Each lever in our padlock has to be pushed back down after the key has lifted it, whichever way up the lock hangs. We need a spring that travels with the lever. Use the lever's pivot as origin, x right, y up.

The lever turns anticlockwise from rest by up to 18.6° in use, and 3.5° more if overlifted. The spring should turn it clockwise with at least 1 N·mm at rest. The lever's hub has a 2.7 mm radius. A lip on the lever can be staked over a straight tail along y = −4, between x = 1.5 and 4. The only fixed point to push against is a 2.5 mm pin at (3.8, 7.5).

The layer is 0.85 mm high, between flat partitions, and the case wall is 7.5 mm to the left of the pivot. Rain can get in. There are six in a lock, so 1,800,000 a year.

The force has to come from a pin above the lever while the grip is below the hub, so the wire runs round the hub from one to the other. The loop has a 4 mm radius and covers about 157°. It clears the hub by 1.1 mm and gives the wire length to bend in.

The tail is 4 mm long and straight, for staking. The other end is a straight 9 mm leg that touches the underside of the pin about 6.4 mm along. The rest is spare length, because the leg slides on the pin as the lever lifts.

I choose 0.4 mm hard 301 stainless wire, which fits the layer and doesn't rust, bent on a wire former. It is formed 8° further open than it sits. I estimate that this gives 1.3 N·mm at rest and about 0.65% strain at the highest lift, both still to be tested.

The model, in FreeCAD:

```python
"""Lever spring. Its tail is staked in the lever's slit; it loops round the hub and bears under the fulcrum pin."""

from math import asin, atan2, cos, degrees, radians, sin
import FreeCAD as App
import Part
from FreeCAD import Vector

PIN_D = 2.5
STUMP_Y = 0.5
LEVER_PIN = Vector(-11.5, STUMP_Y, 0)
SPRING_PIN = Vector(-7.7, 8, 0)
WIRE_D = 0.4
LOOP_R = 4
SPRING_LEG = 9
SLIT_TO = 4
SPRING_SPAN = SPRING_PIN - LEVER_PIN
SPRING_ANGLE = degrees(atan2(SPRING_SPAN.y, SPRING_SPAN.x) - asin((LOOP_R + (PIN_D + WIRE_D) / 2) / SPRING_SPAN.Length))

loop_mid = radians(-90 + (SPRING_ANGLE - 180) / 2)
loop_end = radians(SPRING_ANGLE + 90)

tail = Vector(SLIT_TO, -LOOP_R, 0)
p1 = Vector(0, -LOOP_R, 0)
p2 = Vector(LOOP_R * cos(loop_mid), LOOP_R * sin(loop_mid), 0)
p3 = Vector(LOOP_R * cos(loop_end), LOOP_R * sin(loop_end), 0)
tip = p3 + Vector(cos(radians(SPRING_ANGLE)), sin(radians(SPRING_ANGLE)), 0) * SPRING_LEG

path = Part.Wire([
    Part.LineSegment(tail, p1).toShape(),
    Part.Arc(p1, p2, p3).toShape(),
    Part.LineSegment(p3, tip).toShape(),
])

profile = Part.Wire([Part.Circle(tail, Vector(-1, 0, 0), WIRE_D / 2).toShape()])
spring = path.makePipeShell([profile], True, False)

result = spring
Part.show(result)
```
